The tail of our quadcopter is two thin aluminium plates, 20 mm apart, with a 490 g battery hung under the lower one. In a full-thrust climb the battery pulls about 15 N. Design the member that makes the two plates work as one beam; there is one along each side, so 200 a year.

Measure from the member's forward end. The upper plate covers the first 114 mm and the lower plate 132 mm. The lower plate is 1 mm thick and has two 2.7 mm locating holes on the member's line, at 10 and 110 mm. A row of nuts, 6.3 mm across, runs 6 mm inboard of that line, and the plate's edge lies 4 mm outboard. The aircraft works from -15 to +55 °C, and sun on dark metal adds to that.

A beam of two plates needs only a light shear web between them, so this is an I section: a 0.8 mm web in a rim 3 mm wide. That width passes between the nuts and the plate's edge and still gives a bonding face. It is printed in PA12.

The keel is 130 mm long. It keeps its full height for 112 mm, to just short of the upper plate's end, then slopes to 4 mm above the lower plate and stiffens the rest of that plate as a low rib. Two 2.3 mm pegs, 1.3 mm long, place it in the holes and end inside the sheet.

Nylon grows more with heat than aluminium. The top edge therefore stands 0.5 mm below the upper plate and leaves room for a thick, flexible bond. Only a 30 mm land in the middle rises to 19.9 mm, and the ends of the top edge can creep either way from it.

The bottom edge needs the same room. From 20 to 70 °C the nylon outgrows the aluminium by nearly 0.3 mm at the keel's far end, which can shear a thin bond loose from the ends inwards if the edge lies flat on the lower plate. So it stands 0.5 mm above that plate, all but a 30 mm land below the upper one. The pegs cross this gap and reach 0.8 mm into the sheet.

The part in CadQuery (millimetres):

```python
"""Tail keel."""

import cadquery as cq

M25_CLEAR = 2.7
ARM = 20
PLAY, PRINT_PLAY = 0.1, 0.2  # a side, at machined and at printed faces
SKIN = 0.8
EDGE = 0.3
PLATE = 1
WEB_H, WEB_FLANGE, PEG_D = ARM - PLAY, 3, M25_CLEAR - 2 * PRINT_PLAY
KEEL_BOND, KEEL_LAND = 0.5, 30  # a thick bond line at each plate lets the nylon grow from a land in the middle
KEEL_H = ARM - KEEL_BOND
KEEL_END_H = 4
KEEL_PEG = 10
TAIL_KEEL_L = 130
TAIL_KEEL_FULL = 112
ON_FLOOR = (True, True, False)


def shear_web(profile, thick=SKIN):
    """An I section: a thin web in a rim, with these corners along x."""
    web = cq.Workplane("XZ").polyline(profile).close().extrude(WEB_FLANGE / 2, both=True)
    for start in (thick / 2, -WEB_FLANGE - thick / 2):
        pocket = (
            cq.Workplane("XZ")
            .workplane(offset=start)
            .polyline(profile)
            .close()
            .offset2D(-SKIN, "intersection")
            .extrude(WEB_FLANGE)
        )
        web = web.cut(pocket)
    return web


length = TAIL_KEEL_L
full = TAIL_KEEL_FULL

web = shear_web([(0, KEEL_BOND), (length, KEEL_BOND), (length, KEEL_END_H), (full, KEEL_H), (0, KEEL_H)])
top_land = cq.Workplane("XY", origin=(full / 2, 0, KEEL_H)).box(
    KEEL_LAND, WEB_FLANGE, WEB_H - KEEL_H, centered=ON_FLOOR
)
bottom_land = cq.Workplane("XY", origin=(full / 2, 0, 0)).box(KEEL_LAND, WEB_FLANGE, KEEL_BOND, centered=ON_FLOOR)
pegs = (  # the pegs cross the bond line
    cq.Workplane("XY", origin=(0, 0, KEEL_BOND))
    .pushPoints([(KEEL_PEG, 0), (length - 2 * KEEL_PEG, 0)])
    .circle(PEG_D / 2)
    .extrude(-(KEEL_BOND + PLATE - PRINT_PLAY))
)
web = web.union(top_land).union(bottom_land).union(pegs)

result = web.faces("<Z").edges().chamfer(EDGE)
```
